Fifty covers a year are needed for a small indoor robot that carries a 70 g character body on its roof and may wait in a car at 50 °C. In mm from the floor under the robot's middle (x left, y tailward), the cover meets a 98x49 tub with R12 corners at z 30.7 on M2 screws at (±19,±40), with locating lips 2.2 inside the outline; it clears 36 mm wheels at y -18, z 18, inner faces x ±20.5, and contents reaching x ±22.1, y ±46.7, z 55. The body's flat plate lands at z 59.3, with M2 holes on 32x44 and sockets of 4.5 at (10.5,10.5) and 3.5 at (-11.5,6.5); its header meets an 11.8x7.8 shroud on a board screwed up at (±9.3,0), top face z 52.4, and a range sensor, top edge z 53, looks ahead at z 44.

The plate needs a flat seat and must fit one way round only. I raise a 38 x 52 mm pad 1.8 mm above the roof and put two keys on it, 4 and 3 mm across and 2 mm high, which leaves 0.25 mm all round in the sockets.

Pad and roof together are 3.8 mm thick, too little for a 6 mm pilot, so a boss hangs under each body screw. Two more bosses carry the board, and a 12 x 8 mm opening takes the shroud with 0.1 mm a side. Two ribs end 0.4 mm above the range sensor and keep it down; it looks through a 10 x 7 mm window.

PETG stands the hot car, and printing needs no mould. Roof down, the cavity and all its bosses grow upward without support; only the roof and the pad need a low bed of it. The walls are 2 mm, so they pass outside the lips with 0.2 mm to spare. Run out to x ±23.8, the web at each case screw would stand with its corner 0.16 mm out of the cover's rounded skin as a ridge. So the webs end at x ±23, which puts that corner 0.6 mm inside the skin and still joins web to wall.

CAD program (build123d, mm):

```python
"""Upper shell. The cover, with the dock on its roof and the range sensor's window in its nose."""

import math
from build123d import *

PLAY = 0.2
LEAD_IN = 0.3
SCREW_L = 8
SHORT_SCREW_L = 6
PILOT_D = 1.7
POST_D = 5
TIP_ROOM = 0.8
LENGTH, WIDTH, CORNER_R, EDGE_R = 98, 49, 12, 0.9
WALL = 2
UPPER_FOOT_Z = 30.7
ROOF_Z = 57.5
CEILING_Z = ROOF_Z - WALL
SIDE_X, END_Y = WIDTH / 2, LENGTH / 2
INNER_Y = END_Y - WALL
CASE_X, CASE_Y = 19, 40
CASE_SCREWS = [(sx * CASE_X, sy * CASE_Y) for sx in (-1, 1) for sy in (-1, 1)]
UPPER_BOSS_D = 5.4
CASE_SEAT_Z = 27.8
WEB_T, WEB_END_X = 3, 23  # each web ends within the wall, its corner 0.6 inside the rounded skin
EYE_W, EYE_H, EYE_R, EYE_Z = 10, 7, 1, 44
PAD_W, PAD_L, PAD_R, PAD_Z, KEY_TIP_Z = 38, 52, 4, 59.3, 61.3
DOCK_PITCH = (32, 44)
KEYS = [((10.5, 10.5), 4), ((-11.5, 6.5), 3)]
OPENING = (12, 8)
DOCK_PILOT_DEPTH, DOCK_BOSS_D, DOCK_BOSS_Z = 6, 4.8, 52.5
AXLE_Y = -18
WHEEL_D = 36
TREAD = 4
ARCH_GAP = 0.8
AXLE_Z = WHEEL_D / 2
ARCH_X = SIDE_X - TREAD - ARCH_GAP
RIB_T = 1.6
RANGER_H = 18
RANGER_BACK_Y = -43.8
RANGER_STOP_X = 8.5
BOARD_T = 1.2
DOCK_BOARD_TOP_Z = 52.4
DOCK_BOARD_SCREWS = [(sx * 9.3, 0) for sx in (-1, 1)]
UP = (Align.CENTER, Align.CENTER, Align.MIN)


def level(z):
    return Plane.XY.offset(z)


def between(x0, x1, y0, y1, mode=Mode.ADD):
    """A rectangle between these limits, in the open sketch."""
    with Locations(((x0 + x1) / 2, (y0 + y1) / 2)):
        Rectangle(abs(x1 - x0), abs(y1 - y0), mode=mode)


def plan(inset, mode=Mode.ADD):
    """The shell's outline, so far inside its skin, in the open sketch."""
    RectangleRounded(WIDTH - 2 * inset, LENGTH - 2 * inset, CORNER_R - inset, mode=mode)


def case_bosses(d):
    """Bosses round the case screws that run out into the corners, in the open sketch."""
    for x, y in CASE_SCREWS:
        centre = Vector(math.copysign(SIDE_X - CORNER_R, x), math.copysign(END_Y - CORNER_R, y))
        outward = (Vector(x, y) - centre).normalized()
        SlotCenterPoint(Vector(x, y) + outward * WALL, (x, y), d)
    plan(WALL / 2, Mode.INTERSECT)


def pilots(points, z, depth, upward=False):
    """Pilot holes with a lead-in, for screws that enter at height z."""
    with Locations(*[Location((x, y, z), (180 * upward, 0, 0)) for x, y in points]):
        CounterSinkHole(PILOT_D / 2, PILOT_D / 2 + LEAD_IN, depth, 90)


def pilot_depth(clamped, screw_l=SCREW_L):
    return screw_l - clamped + TIP_ROOM


def cut_arches():
    with Locations(*[(sx * (ARCH_X + TREAD), AXLE_Y, AXLE_Z) for sx in (-1, 1)]):
        Cylinder(WHEEL_D / 2 + ARCH_GAP, 2 * TREAD, rotation=(0, 90, 0), mode=Mode.SUBTRACT)


with BuildPart() as shell:
    with BuildSketch(level(UPPER_FOOT_Z)):
        plan(0)
    extrude(amount=ROOF_Z - UPPER_FOOT_Z)
    fillet(shell.edges().group_by(Axis.Z)[-1], EDGE_R)
    with BuildSketch(level(UPPER_FOOT_Z)):
        plan(WALL)
    extrude(amount=CEILING_Z - UPPER_FOOT_Z, mode=Mode.SUBTRACT)

    # Dock pad and keys
    with BuildSketch(level(ROOF_Z)):
        RectangleRounded(PAD_W, PAD_L, PAD_R)
    extrude(amount=PAD_Z - ROOF_Z)
    for (x, y), d in KEYS:
        with Locations((x, y, PAD_Z)):
            Cylinder(d / 2, KEY_TIP_Z - PAD_Z, align=UP)
    chamfer(shell.edges().group_by(Axis.Z)[-1], LEAD_IN)  # lead-in

    # Case bosses, webbed to the corners
    with BuildSketch(level(UPPER_FOOT_Z)):
        case_bosses(UPPER_BOSS_D)
        for x, y in CASE_SCREWS:
            between(x, math.copysign(WEB_END_X, x), y - WEB_T / 2, y + WEB_T / 2)
    extrude(amount=CEILING_Z - UPPER_FOOT_Z)

    # Bosses for the body's screws and for the dock board
    with BuildSketch(level(CEILING_Z)):
        with GridLocations(*DOCK_PITCH, 2, 2):
            Circle(DOCK_BOSS_D / 2)
    extrude(amount=DOCK_BOSS_Z - CEILING_Z)
    with BuildSketch(level(CEILING_Z)):
        with Locations(*DOCK_BOARD_SCREWS):
            Circle(POST_D / 2)
    extrude(amount=DOCK_BOARD_TOP_Z - CEILING_Z)

    # Ribs that keep the range sensor in its grooves
    with BuildSketch(level(CEILING_Z)):
        for sx in (-1, 1):
            between(sx * RANGER_STOP_X - RIB_T / 2, sx * RANGER_STOP_X + RIB_T / 2, -INNER_Y, RANGER_BACK_Y - PLAY)
    extrude(amount=EYE_Z + RANGER_H / 2 + 2 * PLAY - CEILING_Z)

    # Openings and screw holes
    with BuildSketch(level(CEILING_Z)):
        Rectangle(*OPENING)
    extrude(amount=PAD_Z - CEILING_Z, mode=Mode.SUBTRACT)
    with BuildSketch(Plane.XZ.offset(END_Y)):
        with Locations((0, EYE_Z)):
            RectangleRounded(EYE_W, EYE_H, EYE_R)
    extrude(amount=-WALL, mode=Mode.SUBTRACT)
    cut_arches()
    with Locations((0, 0, PAD_Z)):
        with GridLocations(*DOCK_PITCH, 2, 2):
            Hole(PILOT_D / 2, DOCK_PILOT_DEPTH)
    pilots(CASE_SCREWS, UPPER_FOOT_Z, pilot_depth(UPPER_FOOT_Z - CASE_SEAT_Z), upward=True)
    pilots(DOCK_BOARD_SCREWS, DOCK_BOARD_TOP_Z, pilot_depth(BOARD_T, SHORT_SCREW_L), upward=True)

result = shell.part
```
